A wire-cutting machine's moving table carries a splash guard against water-based coolant; this part is its rear wall and both side walls, ending at y = +305 mm, where a separate front wall is joined. Heights are from the table top and x, y from its middle: the guard's floor measures 1037 x 703 mm with 18.5 mm corners, and two doors, 608 mm wide and centred on y = 0, reach from 82 mm (+x side) and 142 mm (-x side) up to 417 mm. A fixed arm enters through the rear between sliding curtains, whose tracks leave 23 to 165 mm of height free and whose end posts begin at x = ±490 mm, while an upper arm with its hoses passes over the rear wall within x = ±400 mm, down to about 320 mm. The lead to the work crosses the rear edge near x = -450 mm and needs a tying point. We build 60 a year.

The wall has to hold coolant in while two arms reach over and through it, and it carries almost no load. I make it from 1.5 mm DC01 sheet, laser cut, bent, welded to the floor and powder coated; at 60 a year this needs no tooling.

One strip forms three sides, so the two rear corners have no seam. They are bent to 20 mm outside, which is 18.5 mm inside and fits the floor.

The rear wall drops to 276 mm between x = ±466 mm, about 44 mm below the hoses. The notch widens to ±492 mm at the top, and the corners keep their full height.

The curtain slot is 142 mm high and ends at x = ±482 mm. That is 8 mm short of the posts, so the wall covers the curtains' fixed ends.

The door openings are 610 mm wide with sills at 80 and 140 mm, leaving 1 mm beside each door and 2 mm below. A 6 mm hole, 9 mm under the notch's edge, takes the cable tie.

The part in CadQuery (millimetres):

```python
"""Guard rear.

x and y are from the table's middle; z is from the shop floor, and the table top lies at z = 810.
"""

import cadquery as cq

SHEET = 1.5  # thickness; the two corners are bent to GUARD_R outside
TABLE_Z = (755, 810)
GUARD_L = 1040
GUARD_W = 706
GUARD_TOP = 1227
GUARD_R = 20
NOTCH_Z, NOTCH_FOOT, NOTCH_TOP = 1086, 466, 492
SLOT_X, SLOT_Z = 482, (833, 975)
GUARD_DOOR_W = 610
FRONT_SILL, BACK_SILL = 890, 950  # under the operator's door and the one opposite
LEAD_TIE = (-450, NOTCH_Z - 9)

# One of the two parts of the guard's wall; they are welded under the doors' hinges.
seam = GUARD_DOOR_W / 2
guard = (
    cq.Workplane("XY", origin=(0, -GUARD_W / 2, TABLE_Z[1]))
    .box(GUARD_L, GUARD_W / 2 + seam, GUARD_TOP - TABLE_Z[1], centered=(True, False, False))
    .edges("|Z and <Y")
    .fillet(GUARD_R)
    .faces(">Y or >Z or <Z")
    .shell(-SHEET)
)
for x, sill in ((GUARD_L / 2, FRONT_SILL), (-GUARD_L / 2, BACK_SILL)):
    door = cq.Workplane("XY", origin=(x, 0, sill)).box(
        10, GUARD_DOOR_W, GUARD_TOP - sill, centered=(True, True, False)
    )
    guard = guard.cut(door)

wall = cq.Workplane("XZ", origin=(0, -GUARD_W / 2, 0))
notch = (
    wall.polyline(
        [(-NOTCH_TOP, GUARD_TOP), (-NOTCH_FOOT, NOTCH_Z), (NOTCH_FOOT, NOTCH_Z), (NOTCH_TOP, GUARD_TOP)]
    )
    .close()
    .extrude(5, both=True)
    .edges("|Y and <Z")
    .fillet(4)
)
slot = (
    wall.center(0, sum(SLOT_Z) / 2)
    .rect(2 * SLOT_X, SLOT_Z[1] - SLOT_Z[0])
    .extrude(5, both=True)
    .edges("|Y")
    .fillet(2)
)
lead_tie = wall.moveTo(*LEAD_TIE).circle(6 / 2).extrude(5, both=True)

result = guard.cut(notch).cut(slot).cut(lead_tie)
```
